Design the moving table of a linear motor stage that carries 100 N straight down, 200 a year, for clean indoor use. Measured from the table's centre and the stage's mounting face (x across, y along the travel, mm), it joins two guide rails 60 long, tops at z 14.2, backs at x ±23.75, M3 threads at x ±26.15, y 0 and ±20; a magnet yoke 31 x 64 x 4 with its underside at z 10.8 and M2 screws at (±13, ±22.5); a glass scale 4 x 36 x 1 at (20.5, 13) and a switch magnet 4 x 40 x 3 with round ends (a bar 32 long and a 4 mm disc at each end) at (-20.5, 8), both with undersides at z 8.2; and payload plates on M2 screws at x ±18.5, y 0 to ±30 in steps of 10. The base reaches z 7.7 in the middle and, with its own rails, 14.2 at the sides, where rail screws at x ±33.85, 20 apart, must be reached from above; 6 mm buffers at x -26.7 meet the left rail's ends, and the top stays under z 26.

Two rails have to lie parallel, so their seats and the rib between them are milled last, in one clamping, from 6061 that is then anodised. The rib is 47.5 mm wide and the rails are pressed against its sides. It ends at z 8.2, which clears the base by 0.5 mm.

The yoke's pocket is 6.6 mm deep and leaves 8.2 mm of table above it. As a beam 70 mm wide between screw rows 52.3 mm apart, that bends by about 1.3 µm under 100 N at the middle, before holes.

The wings are 8 mm thick with their undersides at z 15, 0.8 mm above the outer rails. At the left ends the rib steps back 2 mm, to give the squeezed buffers room. M2 payload threads in aluminium wear with frequent changes, so the fourteen holes are tapped for wire inserts. Six 3.6 mm holes let a key through to the rail screws when the table is shifted by 10 mm.

The part in CadQuery (millimetres):

```python
"""Table."""

import cadquery as cq

WIDTH, HEIGHT = 80, 23
TABLE_L = 70
CORNER, EDGE, LEAD_IN = 1.2, 0.3, 0.5  # chamfers on upright corners, on edges, and at the mouth of a deep pocket
SEAT_Z = 8.2
WING_Z = 15
PITCH = {2: 0.4, 2.5: 0.45, 3: 0.5, 4: 0.7}  # of the metric threads
SEAT_PLAY, GLUE_GAP = 0.3, 0.1  # a side, round what is screwed into a seat, and round what is bonded into one
GUIDE_X = 30
GUIDE_W = 12.5
RAIL_H = 6
RAIL_TOP = SEAT_Z + RAIL_H
INNER_L = 60
RAIL_HOLE = 3.85
RAIL_PITCH = 20
INNER_YS = [RAIL_PITCH * k for k in (-1, 0, 1)]
TAP_DEPTH = {"rail": 4.8, "block": 6, "earth": 6, "yoke": 5.2, "insert": 5}
RIB_X, RIB_CORNER = GUIDE_X - GUIDE_W / 2, 1.8
PAD_X = 29.4  # outer edge of the inner rails' seats
RELIEVED_X, RELIEVED_Y, RELIEF_R = -21.7, INNER_L / 2 - 0.5, 3  # the rib's left ends give way to the buffers
TABLE_HOLE_D, TABLE_CBORE_D, TABLE_CBORE_H = 3.4, 5.8, 3.3
ACCESS_D, ACCESS_CSK = 3.6, 4.4  # a key reaches the outer rails' screws through these
INSERT_X = 18.5
INSERT_PITCH = 10
INSERT_D = 2.5
INSERT_AT = [(side * INSERT_X, INSERT_PITCH * k) for side in (-1, 1) for k in range(-3, 4)]
POLE = 9
POLES = 8
MAGNET_T = 3
SLOT_YS = [POLE * (k - (POLES - 1) / 2) for k in range(POLES)]
MAGNET_YS = SLOT_YS[1:-1]
YOKE_W = 31
YOKE_L = 64
YOKE_T = 4
YOKE_R = 3
SLOT_H = 0.4
YOKE_Z = SEAT_Z + MAGNET_T - SLOT_H
YOKE_SCREWS = [(side * 13, y) for side in (-1, 1) for y in (MAGNET_YS[0], MAGNET_YS[-1])]
SCALE_X, SCALE_Y, SCALE_W, SCALE_L, SCALE_T = 20.5, 13, 4, 36, 1
TRIP_X, BAR_Y, BAR_L, TRIP_D, TRIP_H = -20.5, 8, 32, 4, 3


def level(z):
    """A horizontal workplane at height z."""
    return cq.Workplane("XY", origin=(0, 0, z))


def mouth(x, y, width, length):
    """Selects the edges round a pocket's mouth in the rib's underside."""
    return cq.selectors.BoxSelector(
        (x - width / 2 - 0.1, y - length / 2 - 0.1, SEAT_Z - 0.1),
        (x + width / 2 + 0.1, y + length / 2 + 0.1, SEAT_Z + 0.1),
    )


def tapped(work, points, d, depth, pitch=None):
    """A blind thread at each point, with the core hole three pitches deeper."""
    pitch = pitch or PITCH[d]
    return (
        work.pushPoints(points).hole(d, depth)
        .pushPoints(points).hole(d - pitch, depth + 3 * pitch)
    )


table = (
    level(WING_Z)
    .rect(WIDTH, TABLE_L)
    .extrude(HEIGHT - WING_Z)
    .edges("|Z").chamfer(CORNER)
    .faces(">Z").edges().chamfer(EDGE)
)

# seats of the inner rails, and the rib between them
pads = level(RAIL_TOP).rect(2 * PAD_X, TABLE_L).extrude(WING_Z - RAIL_TOP)
rib = (
    level(SEAT_Z)
    .rect(2 * RIB_X, TABLE_L)
    .extrude(RAIL_TOP - SEAT_Z)
    .edges("|Z and >X").chamfer(RIB_CORNER)
    .edges("|Y and <Z").chamfer(EDGE)  # leads the rails in
)
table = table.union(pads).union(rib)

# room for the buffers at both left ends
relief = (
    level(SEAT_Z)
    .polyline([
        (-WIDTH, RELIEVED_Y),
        (RELIEVED_X, RELIEVED_Y),
        (RELIEVED_X, TABLE_L / 2 - RIB_CORNER),
        (RELIEVED_X + RIB_CORNER, TABLE_L / 2),
        (-WIDTH, TABLE_L / 2),
    ])
    .close()
    .extrude(WING_Z - SEAT_Z)
    .edges(cq.selectors.NearestToPointSelector((RELIEVED_X, RELIEVED_Y, (SEAT_Z + WING_Z) / 2)))
    .fillet(RELIEF_R)
)
table = table.cut(relief).cut(relief.mirror("XZ"))

# pockets for the magnet track, the switches' magnets and the scale
trip_w = TRIP_D + 2 * GLUE_GAP
trip_l = BAR_L + TRIP_D + trip_w
trip_recess = level(SEAT_Z).moveTo(TRIP_X, BAR_Y).slot2D(trip_l, trip_w, 90).extrude(TRIP_H)
table = table.cut(trip_recess).edges(mouth(TRIP_X, BAR_Y, trip_w, trip_l)).chamfer(EDGE)

seat_w, seat_l = YOKE_W + 2 * SEAT_PLAY, YOKE_L + 2 * SEAT_PLAY
yoke_seat = (
    level(SEAT_Z)
    .rect(seat_w, seat_l)
    .extrude(YOKE_Z + YOKE_T - SEAT_Z)
    .edges("|Z").fillet(YOKE_R)
)
table = table.cut(yoke_seat).edges(mouth(0, 0, seat_w, seat_l)).chamfer(LEAD_IN)

scale_w = SCALE_W + 2 * GLUE_GAP
scale_l = SCALE_L + 2 * GLUE_GAP + scale_w
scale_recess = level(SEAT_Z).moveTo(SCALE_X, SCALE_Y).slot2D(scale_l, scale_w, 90).extrude(SCALE_T)
table = table.cut(scale_recess)

yoke_face = cq.Workplane(cq.Plane(origin=(0, 0, YOKE_Z + YOKE_T), xDir=(1, 0, 0), normal=(0, 0, -1)))
table = tapped(table.copyWorkplane(yoke_face), YOKE_SCREWS, 2, TAP_DEPTH["yoke"])

# three pairs of hole rows on top
table = tapped(table.copyWorkplane(level(HEIGHT)), INSERT_AT, INSERT_D, TAP_DEPTH["insert"], PITCH[2])
table = (
    table
    .pushPoints([(side * (GUIDE_X - RAIL_HOLE), y) for side in (-1, 1) for y in INNER_YS])
    .cboreHole(TABLE_HOLE_D, TABLE_CBORE_D, TABLE_CBORE_H)
    .pushPoints([(side * (GUIDE_X + RAIL_HOLE), y) for side in (-1, 1) for y in INNER_YS])
    .cskHole(ACCESS_D, ACCESS_CSK, 90)
)

result = table
```
